The base joint of a robot arm needs a stationary gear for its drive pinion to walk round. We build 1,500 a year, one gear each.

Heights are from the top face of the slewing bearing's inner ring. That ring has a 90 mm bore, a 150 mm outside with the turning outer ring close round it, twelve 9 mm holes on a 112 mm circle over M8 threads in the hub below, and a 10 mm pin on a 118 mm circle, midway between two holes, standing 13 mm proud.

The pinion has 12 teeth, module 2, shift +0.4, 139 mm from the axis, from 7 to 49 mm up. Its lower bearing reaches in to 115 mm from the axis, up to 5 mm high. A wheel above it starts at 51 mm and reaches in to 66 mm.

A 90 × 110 × 12 lip seal sits from 73 to 85 mm. Cables rise through a 74 mm passage that must stay dry; outside it is oil. Peak torque is 1,600 N·m.

The centre distance and pinion give 127 teeth with shift -0.4. At peak the mesh carries 1,600 / 0.127 = 12.6 kN, so I use case-hardened 16MnCr5 with a 38 mm face, from 9 to 47 mm up. That clears the bearing below and the wheel above.

The blank is forged, with a 12 mm web between hub and rim, since a solid disc would only add weight. It is then turned, hobbed, hardened and ground.

An 8 mm spigot centres the gear in the bearing. Twelve M8 screws of class 12.9, tightened to 40 N·m for about 25 kN each, hold by friction on degreased faces: 12 × 25 × 0.12 × 0.056 m gives 2.0 kN·m. The pin hole fixes the angle.

The neck is part of the gear, so there is no joint to leak between teeth and seal. It is ground to 90 mm for the lip, and its 74 mm bore leaves an 8 mm wall. A 0.5 mm chamfer on its top edge would leave the end 89 mm across, which can catch and tear the lip as the neck enters the seal from below; a 90 mm shaft needs a lead-in down to about 85.5 mm. So that edge has a smooth lead-in, 2.3 mm deep and 4 mm long, and the end is 85.4 mm across. The full 90 mm still reaches 79 mm up, above the lip, which lies in the seal's lower half, toward the oil. An O-ring groove in the underside shuts the face against the bearing ring.

CAD program (FreeCAD, mm):

```python
"""Fixed gear. The top face of the bearing's inner ring, from which the brief measures heights, lies at z = 215."""

import math

import FreeCAD as App
import Part
from FreeCAD import Vector

EDGE = 0.5
TIGHT = 0.02
CLEAR, SINK = 9, 15  # clearance holes and counterbores of the M8 screws
CORD, GROOVE_W, GROOVE_H = 2, 3, 1.5  # O-rings and their face grooves
PRESSURE_ANGLE, SHIFT = 20, 0.4
FINE_BACKLASH = 0.01
MODULE, COUNT, LOW, HIGH = 2, 127, 224, 262  # the teeth

SLEW_BORE, SLEW_WIDTH = 90, 25
HUB_SEAL_BORE = 140
NECK_SEAL_BORE = 90
CABLE_BORE = 70
GEAR_RIM, GEAR_WEB, FORGE_DRAFT = 15, 12, 7
NECK_SEAL_Z = 300
NECK_LEAD = (2.3, 4)  # depth and length of the smooth lead-in that spreads the neck seal's lip
SLEW_Z = 190
HUB_PIN_D = 10
HUB_PIN_DEPTH = 12
HUB_PIN_TURN = 15
SLEW_PIN_L = 50
SPIGOT_L, SLEW_O_RING = 8, 95
SLEW_TOP = SLEW_Z + SLEW_WIDTH

TIP = MODULE * (COUNT + 2 - 2 * SHIFT)
ROOT = TIP - 4.5 * MODULE


def polar(r, angle, z=0):
    return Vector(r * math.cos(math.radians(angle)), r * math.sin(math.radians(angle)), z)


def bolt_circle(d, count, start=0):
    return [polar(d / 2, start + 360 * k / count) for k in range(count)]


def spin(points):
    """Revolves a half section of (radius, z) about the z axis."""
    corners = [Vector(r, 0, z) for r, z in points]
    face = Part.Face(Part.makePolygon(corners + corners[:1]))
    return face.revolve(Vector(0, 0, 0), Vector(0, 0, 1), 360)


def tooth_angle(r, module, count, shift, backlash):
    """Half the angle that an involute tooth spans at radius r, in degrees."""
    alpha = math.radians(PRESSURE_ANGLE)
    there = math.acos(min(1, module * count / 2 * math.cos(alpha) / r))
    return math.degrees((math.pi / 2 + 2 * shift * math.tan(alpha) - backlash) / count + math.tan(alpha) - alpha - math.tan(there) + there)


def tooth_ring():
    """The involute teeth of a spur gear, on a thin ring; a tooth stands on +x."""
    outer, foot = TIP / 2, ROOT / 2
    flank = [(r, tooth_angle(r, MODULE, COUNT, -SHIFT, FINE_BACKLASH)) for r in (foot, 0.58 * foot + 0.42 * outer, outer)]
    edges = []
    for k in range(COUNT):
        turn = 360 * k / COUNT
        up_flank = [polar(r, turn - a, LOW) for r, a in flank]
        down_flank = [polar(r, turn + a, LOW) for r, a in reversed(flank)]
        next_foot = polar(foot, 360 * ((k + 1) % COUNT) / COUNT - flank[0][1], LOW)
        edges += [
            Part.Arc(*up_flank).toShape(),
            Part.LineSegment(up_flank[-1], down_flank[0]).toShape(),
            Part.Arc(*down_flank).toShape(),
            Part.LineSegment(down_flank[-1], next_foot).toShape(),
        ]
    gear = Part.Face(Part.Wire(edges)).extrude(Vector(0, 0, HIGH - LOW))
    return gear.cut(Part.makeCylinder(foot - 0.1, HIGH - LOW + 2, Vector(0, 0, LOW - 1)))


def web_hollows(hub_d, over=1, corner=4):
    """The forged hollows on both sides of a large gear's web."""
    inner, outer, middle = hub_d / 2 + 8, TIP / 2 - GEAR_RIM, (LOW + HIGH) / 2
    depth = (HIGH - LOW - GEAR_WEB) / 2 + over
    lean = depth * math.tan(math.radians(FORGE_DRAFT))
    hollows = []
    for s in (1, -1):
        floor = middle + s * GEAR_WEB / 2
        mouth = floor + s * depth
        hollow = spin([(inner, floor), (outer, floor), (outer + lean, mouth), (inner - lean, mouth)])
        rims = [e for e in hollow.Edges if isinstance(e.Curve, Part.Circle) and abs(e.CenterOfMass.z - floor) < 1e-4]
        hollows.append(hollow.makeFillet(corner, rims))
    return hollows


# Turned blank, with the O-ring groove, the lead-in chamfers and the neck seal's lead-in
start, top = SLEW_TOP - SPIGOT_L, NECK_SEAL_Z - 2
bore = (CABLE_BORE + 4) / 2
spigot = (SLEW_BORE - TIGHT) / 2
hub = HUB_SEAL_BORE / 2
neck = NECK_SEAL_BORE / 2
middle = (SLEW_O_RING + CORD) / 2
deep, long = NECK_LEAD
blank = spin([
    (bore + EDGE, start),
    (spigot - EDGE, start),
    (spigot, start + EDGE),
    (spigot, SLEW_TOP),
    (middle - GROOVE_W / 2, SLEW_TOP),
    (middle - GROOVE_W / 2, SLEW_TOP + GROOVE_H),
    (middle + GROOVE_W / 2, SLEW_TOP + GROOVE_H),
    (middle + GROOVE_W / 2, SLEW_TOP),
    (hub - EDGE, SLEW_TOP),
    (hub, SLEW_TOP + EDGE),
    (hub, LOW),
    (ROOT / 2 - 0.1, LOW),
    (ROOT / 2 - 0.1, HIGH),
    (neck, HIGH),
    (neck, top - long),
    (neck - deep, top),
    (bore + EDGE, top),
    (bore, top - EDGE),
    (bore, start + EDGE),
])

cutters = web_hollows(HUB_SEAL_BORE)

# Counterbored screw holes
seat = HIGH - 9
for at in bolt_circle(112, 12):
    cutters.append(Part.makeCylinder(SINK / 2, HIGH + 1 - seat, at + Vector(0, 0, seat)))
    cutters.append(Part.makeCylinder(CLEAR / 2, seat + 1 - (SLEW_TOP - 1), at + Vector(0, 0, SLEW_TOP - 1)))

# Reamed pin hole; the reamer follows a drill that goes deeper
pin_r, pilot_r = HUB_PIN_D / 2, (HUB_PIN_D - 0.2) / 2
full = SLEW_Z - HUB_PIN_DEPTH + SLEW_PIN_L + 2
pin_hole = spin([(0, SLEW_TOP - 1), (pin_r, SLEW_TOP - 1), (pin_r, full), (pilot_r, full), (0, full + 0.6 * pilot_r)])
cutters.append(pin_hole.translated(polar(118 / 2, HUB_PIN_TURN)))

piece = blank
for cutter in cutters:
    piece = piece.cut(cutter)

result = piece.fuse(tooth_ring()).removeSplitter()
Part.show(result)
```
